The battery of a small tracked robot comes out through its belly; this hatch closes the opening and holds the battery up. The datum is the battery's centre in plan, X forward, with heights from the hatch's outer face, in mm.

1. Opening: X -30.8 to 33.5, 46.8 wide. At X 0 an ear 14 wide reaches out to the side wall, 37.5 from the middle, on each side. Its ends and the ears' sides lean 3.5 degrees.
2. Two M3 screws, heads 5.6 x 2.4, at (0, ±32.3) into brass inserts, whose faces are at height 4.2.
3. Battery holder: 57 x 46, underside at height 4.2, with end walls 1.5 thick. Its cells lie along X, 15 apart.
4. Nothing may stand below the outer face, which passes close over the floor.
5. Load: 1.8 N of battery, ten times that when set down hard.
6. 5,000 a year, opened often.

The hatch is a ribbed ABS moulding: a 2 mm plate with ribs up to the 4.2 mm at which the battery sits. Its sides and ears follow the opening, the ears' lean included, with 0.2 mm of play. Its ends run straight from corner to corner, at X -29.2 and 31.9, while the opening's ends lean outward to the middle, so the gap there grows from 0.2 mm at the corners to 1.6 mm at the middle. No load passes there, so the straight ends can stay.

The load runs from the battery to the two screws, so four ribs of 1.2 mm cross from one to the other. With 18 N taken at the middle of the 64.6 mm between the screws, the moment is 291 N mm. The four ribs alone, 4.2 mm deep with the plate, see about 21 MPa. Two more ribs run lengthwise between the cells, and one lies under each end wall of the holder.

Each screw sits in a cup 9.4 mm across. Its recess is 2.6 mm deep, so the 2.4 mm head stays above the outer face. The cup's 1.6 mm floor bears on the insert's face when the screw is tightened.

CAD program (CadQuery, mm):

```python
"""Battery hatch."""

from math import radians, tan
import cadquery as cq

DRAFT = 0.6  # on all moulded walls but the screw holes, which are straight
SHUT_SLOPE = tan(radians(3.5))  # of the edges along which a mould's cavity shuts on its core
PLAY = 0.2
TUB_OUT = 39.5
SIDE_WALL = 2
TUB_IN = TUB_OUT - SIDE_WALL
M3_HOLE = 3.2
HOLDER_H = 27.5
HOLDER_L = 57
HOLDER_W = 46
HOLDER_T = 30
HOLDER_END = 1.5
CELL_PITCH = 15
HOLDER_ROUND = 5
HATCH_BACK, HATCH_FRONT, HATCH_W, EAR_W, HATCH_SCREW_Y = -30.8, 33.5, 46.8, 14, 32.3
HATCH_H, HATCH_T, HATCH_RIB, CUP_D, CUP_BORE, CUP_FLOOR = 8.3, 2, 1.2, 9.4, 6.4, 1.6
HATCH_TOP = HOLDER_H - HOLDER_T / 2


def at(z):
    return cq.Workplane("XY", origin=(0, 0, z))


def discs(places, d, z=0):
    return at(z).pushPoints(places).circle(d / 2)


def hatch_edge(gap=0):
    """One side of the hatch with its ear, along and across the robot, from its back to its front."""
    w, ear = HATCH_W / 2 - gap, EAR_W / 2 - gap
    lean, ear_lean = w * SHUT_SLOPE, (TUB_IN - w) * SHUT_SLOPE
    return [(HATCH_BACK + gap + lean, w), (-ear, w), (ear_lean - ear, TUB_IN - gap), (ear - ear_lean, TUB_IN - gap), (ear, w), (HATCH_FRONT - gap - lean, w)]


def head_rooms():
    """The recesses for the heads of the hatch's screws."""
    return discs(screws, CUP_BORE).extrude(HATCH_TOP - HATCH_H - CUP_FLOOR, taper=DRAFT)


screws, rib_h = [(0, -HATCH_SCREW_Y), (0, HATCH_SCREW_Y)], HATCH_TOP - HATCH_H - HATCH_T
edge = hatch_edge(PLAY)
hatch = at(0).polyline([(x, -y) for x, y in edge] + edge[::-1]).close().extrude(HATCH_T, taper=DRAFT)
# cups, and ribs: from cup to cup, between the cells, and under the holder's end walls
hatch = hatch.union(discs(screws, CUP_D, HATCH_T).extrude(rib_h, taper=DRAFT))
for grid, size in (((CUP_BORE / 2, 1, 4, 1), (HATCH_RIB, 2 * HATCH_SCREW_Y)), ((1, CELL_PITCH, 1, 2), (HOLDER_L - HOLDER_END, HATCH_RIB)),
                   ((HOLDER_L - HOLDER_END, 1, 2, 1), (HATCH_RIB, HOLDER_W - 2 * HOLDER_ROUND - 1))):
    hatch = hatch.union(at(HATCH_T).rarray(*grid).rect(*size).extrude(rib_h, taper=DRAFT))
hatch = hatch.cut(head_rooms())
hatch = hatch.cut(discs(screws, M3_HOLE + PLAY).extrude(HATCH_T + rib_h))

result = hatch
```
